- Rear leg of a wood crusher, between skid and deck. It also carries the power inlet.
- Datum: inner face y = 0, outward +y; middle x = 0; z from the floor.
- The skid rail's top is at z 80 and the deck's underside at z 544, both from y 0 to 43. An apron lies against y 0 from z 486 up. A gusset meets the side at x 40, y 28, up to z 214.
- The inlet faces +y, centred at z 270: foot 117 high x 57 wide, four M5 screws at 105 x 45. Its cable gland, 36 across flats, points to -y. Its foot needs shielding from knocks at the sides.
- The belts pull 3.3 kN along x, 125 outside the rear legs; front and rear legs are 500 apart. This leg takes 3.3 x 625/500 / 2 = 2 kN.
- Sway along x must stay above the rotor's 32.3 Hz.
- Roofed site, bolted to concrete. 300 a year.

The leg has to hold the deck still and give the inlet a sheltered seat. An S235 channel, 80 x 43 and 464 long, does both. With 8 mm walls all round it is not a stock section. The nearest, UPN 80, is 80 x 45 with a 6 mm web, and its 8 mm root radii leave only 48 flat, so the 57 foot would not sit down. The leg is therefore welded from three strips of 8 mm plate, a 64 web between two 43 flanges. The seams run along the back only, 5 deep and ground flush, which keeps the inner corners square. Then it is drilled.

Strength is easy: 2 kN x 464 / 2 = 0.46 kN m, over 26.7 cm³, is 17 MPa. The 8 mm wall adds a margin of stiffness. It gives 107 cm⁴ against sway along x, where a 5 mm wall gives 75. I estimate 50 Hz for the stand that way, still to be tested.

The flanges point outward. They leave 64 between them for the 57 foot and stand 35 proud of the web, so they take the knocks.

A 50 hole passes the gland, which measures 41.6 over its corners. It lies on the web's centre line, where it costs only 8 of the 107 cm⁴. The four M5 holes are tapped in the web, so no nuts are needed behind it.

The part in build123d (millimetres):

```python
"""Connector leg, drawn lying down: x runs down the leg from the brief's z 312, y is the brief's y, and z 40 is the brief's x 0."""

from build123d import *

CHANNEL_H, CHANNEL_FLANGE = 80, 43
CHANNEL_T = 5  # flanges parallel and as thick as the web
LEG_T = 8  # estimated, not yet tested: on its anchors the stand sways at 18 Hz along the brief's y and at 50 Hz along its x; the motor turns at 25 and the rotor at 32
PLATE_T = 6
DECK_Z = 550
LEG_L = DECK_Z - PLATE_T - CHANNEL_H
INLET_Z, INLET_GLAND_ROOM = 270, 50
INLET_SCREW_D, INLET_SCREWS = 5, GridLocations(105, 45, 2, 2).locations
INLET_ON_WEB = Location((CHANNEL_H + LEG_L / 2 - INLET_Z, LEG_T, CHANNEL_H / 2), (-90, 0, 0))


def span(x0, y0, x1, y1):
    """The corners of a rectangle."""
    return [(x0, y0), (x1, y0), (x1, y1), (x0, y1)]


def channel(length, height=CHANNEL_H, flange=CHANNEL_FLANGE, wall=CHANNEL_T):
    """Along x about its middle, the back on y = 0, the flanges toward +y, standing on z = 0."""
    with BuildPart() as part:
        with BuildSketch(Plane.YZ):
            Polygon(*span(0, 0, flange, height), align=None)
            Polygon(*span(wall, wall, flange, height - wall), align=None, mode=Mode.SUBTRACT)
        extrude(amount=length / 2, both=True)
    return part.part


def make_leg():
    return channel(LEG_L, wall=LEG_T)


with BuildPart() as leg:
    add(make_leg())
    with Locations(INLET_ON_WEB):
        Hole(INLET_GLAND_ROOM / 2, LEG_T)
        with Locations(*INLET_SCREWS):
            Hole(INLET_SCREW_D / 2, LEG_T)

result = leg.part
```
